This shaft centres the propeller and carries the rotor's cap in two 12 mm bearings, at up to 8,060 rpm with 140 N of forward thrust; the propeller's torque goes into the cap by other screws. Measured rearward from the propeller's seat, the cap has a 14.2 mm recess 2.2 mm deep, then a 12 mm H6 bore to 18.5 mm; the bearings lie at 18.7 to 24.7 and 56.6 to 62.6 mm, and a retainer's pilot reaches forward to 61.8 mm. An M5 screw from behind, its tip at 54.2 mm, clamps everything with 2 kN, and the propeller needs a 10 mm pilot 5 mm proud of its seat; make 1,200 a year.

Thrust lifts the cap off the bearings, so the shaft needs a head in front of it: 14 mm across and 2 mm thick, lying 0.2 mm below the propeller's seat to keep the propeller off it. After chamfers it bears on about 16 mm², and 2 kN gives some 120 MPa, which the aluminium cap can take. The pilot's foot has a groove 9.6 mm across and 0.8 mm wide: a 0.5 mm fillet there would rise 0.3 mm above the propeller's seat, and a propeller with a sharp-edged bore would rest on it. Above the groove, 4.1 mm of the pilot is left at its full 10 mm to centre the propeller.

Behind the head a 12.04 mm seat is pressed into the cap. A relief groove lets the head sit flat. The rest is 11.99 mm and slides through both bearings. The rear end stops 0.8 mm short of the retainer, so the screw clamps the bearings' rings.

The front is bored 6 mm for 40 mm, which saves about 9 g, and a 4.2 mm hole runs on to the M5 thread, 11 mm deep. Stainless 420 is turned soft with stock on the fits, hardened, then ground between centres so that both seats and the pilot share one axis. The centres run in a 60° countersink at each end, 7 mm across at the front bore and 6 mm across at the thread; on a sharp mouth or a 45° edge they would bear only on a line.

The model, in CadQuery:

```python
"""Shaft, drawn forward along z from its rear end, which lies 61 mm behind the propeller's seat."""

import math
import cadquery as cq

LEAD_IN = 0.5  # chamfer of the rear end, and length of the slope up to the pressed seat
EDGE = 0.3  # broken edges
CROSS_T = 5
BASE_H = 18
COLUMN_H = 44
BEARING_W = 6
REAR_SEAT_DEPTH = 6.1
SHIM_T = 0.2
END_M = 5
RUNNING_GAP = 0.5
CAN_L = 30.5
BOSS_Z = 13.7
PILOT_D, PILOT_L, PILOT_BORE = 10, 5.2, 6
GROOVE_D, GROOVE_W = 9.6, 0.8  # at the pilot's foot, so that a sharp-edged propeller bore reaches its seat
HEAD_D = 14
HEAD_T = 2
HEAD_SUNK = 0.2
JOURNAL_D, HUB_SEAT_D, SHAFT_SHORT = 11.99, 12.04, 1.6
RELIEF_D, RELIEF_W = 11.6, 1
PILOT_BORE_L, END_DRILL, END_THREAD = 40, 4.2, 11
FRONT_CENTRE_D, REAR_CENTRE_D = 7, 6  # mouths of the 60 degree countersinks, for grinding between centres
BASE_Z = CROSS_T
CAN_Z = BASE_Z + BASE_H + RUNNING_GAP
CAP_Z = CAN_Z + CAN_L
REAR_BEARING_Z = BASE_Z + REAR_SEAT_DEPTH - BEARING_W
SHAFT_Z = REAR_BEARING_Z + SHAFT_SHORT
NOSE_L = CAP_Z - (BASE_Z + COLUMN_H + SHIM_T)
RECESS_Z = BOSS_Z - HEAD_SUNK - HEAD_T
HEAD_Z = CAP_Z + RECESS_Z - SHAFT_Z
HUB_SEAT_Z = CAP_Z - NOSE_L + 1 - SHAFT_Z
SHAFT_L = HEAD_Z + HEAD_T + PILOT_L

journal, seat, top = JOURNAL_D / 2, HUB_SEAT_D / 2, HEAD_Z + HEAD_T
bore_z, point = SHAFT_L - PILOT_BORE_L, (PILOT_BORE - END_DRILL) / 2 / math.tan(math.radians(70))
front_centre, rear_centre = [(d - bore) / 2 / math.tan(math.radians(30)) for d, bore in ((FRONT_CENTRE_D, PILOT_BORE), (REAR_CENTRE_D, END_M))]
section = [
    (REAR_CENTRE_D / 2, 0), (journal - LEAD_IN, 0), (journal, LEAD_IN),
    (journal, HUB_SEAT_Z), (seat, HUB_SEAT_Z + LEAD_IN),
    (seat, HEAD_Z - RELIEF_W), (RELIEF_D / 2, HEAD_Z - RELIEF_W), (RELIEF_D / 2, HEAD_Z),
    (HEAD_D / 2 - EDGE, HEAD_Z), (HEAD_D / 2, HEAD_Z + EDGE), (HEAD_D / 2, top),
    (GROOVE_D / 2, top), (GROOVE_D / 2, top + GROOVE_W), (PILOT_D / 2, top + GROOVE_W),
    (PILOT_D / 2, SHAFT_L - EDGE), (PILOT_D / 2 - EDGE, SHAFT_L),
    (FRONT_CENTRE_D / 2, SHAFT_L), (PILOT_BORE / 2, SHAFT_L - front_centre),
    (PILOT_BORE / 2, bore_z), (END_DRILL / 2, bore_z - point),
    (END_DRILL / 2, END_THREAD), (END_M / 2, END_THREAD), (END_M / 2, rear_centre),
]
shaft = cq.Workplane("XZ").polyline(section).close().revolve(360, (0, 0, 0), (0, 1, 0))

result = shaft
```
